- The fixed end of an oil cylinder pivots on this piece; the cylinder turns a locking ring.
- Datum: the pivot pin's axis, upright, with the cylinder's mid-plane as height zero.
- Cylinder: a fork with a gap of 32 and a rounded end of radius 35, on a 25 mm pin.
- Support: a steel post whose flat top lies 15 below zero and covers x from -106 to 30, y from -117 to -42.
- Load: 12.2 kN push and 8.4 kN pull, along a line that points to -x and swings between 8° and 11° toward +y.
- Indoors, dry. 24 a year.

The pin lies 42 mm in front of the post, so the piece is a foot on the post with a tongue that reaches out into the fork. One 30 mm plate of S355 does both: it fills the fork's gap with 2 mm to spare, and needs no machining on its faces. It is profile-cut, then drilled and reamed to 25 in a jig, and welded down.

The tongue is 60 wide. The push bends it at the post's edge: 12.0 kN x 42 mm / (30 x 60² / 6) = 28 MPa. The pin presses with 12,200 / (25 x 30) = 16 MPa. Both are low for this steel, which suits a welded piece that is loaded both ways. The inner corner has a radius of 8.

The foot covers the post's full 136 mm length but stops 20 short of its back edge, which leaves a ledge for the weld.

The part in CadQuery (millimetres):

```python
"""Anchor ear. z = 0 on its underside, 15 below the cylinder's mid-plane."""

import cadquery as cq

RAM_PIN = 25
EAR_T = 30
EAR_R = 30
POST_STEP = -106
POST_BACK = -117
POST_FRONT = -42
POST_WALL = 20

back = POST_BACK + POST_WALL
outline = [
    (POST_STEP, back),
    (EAR_R, back),
    (EAR_R, EAR_R),
    (-EAR_R, EAR_R),
    (-EAR_R, POST_FRONT),
    (POST_STEP, POST_FRONT),
]

result = (
    cq.Workplane("XY")
    .polyline(outline)
    .close()
    .extrude(EAR_T)
    .edges("|Z")
    .edges(cq.selectors.NearestToPointSelector((-EAR_R, POST_FRONT, EAR_T / 2)))
    .fillet(8)
    .edges("|Z and >Y")
    .fillet(EAR_R - 1)
    .faces(">Z")
    .workplane(origin=(0, 0, EAR_T))
    .hole(RAM_PIN)
)
```
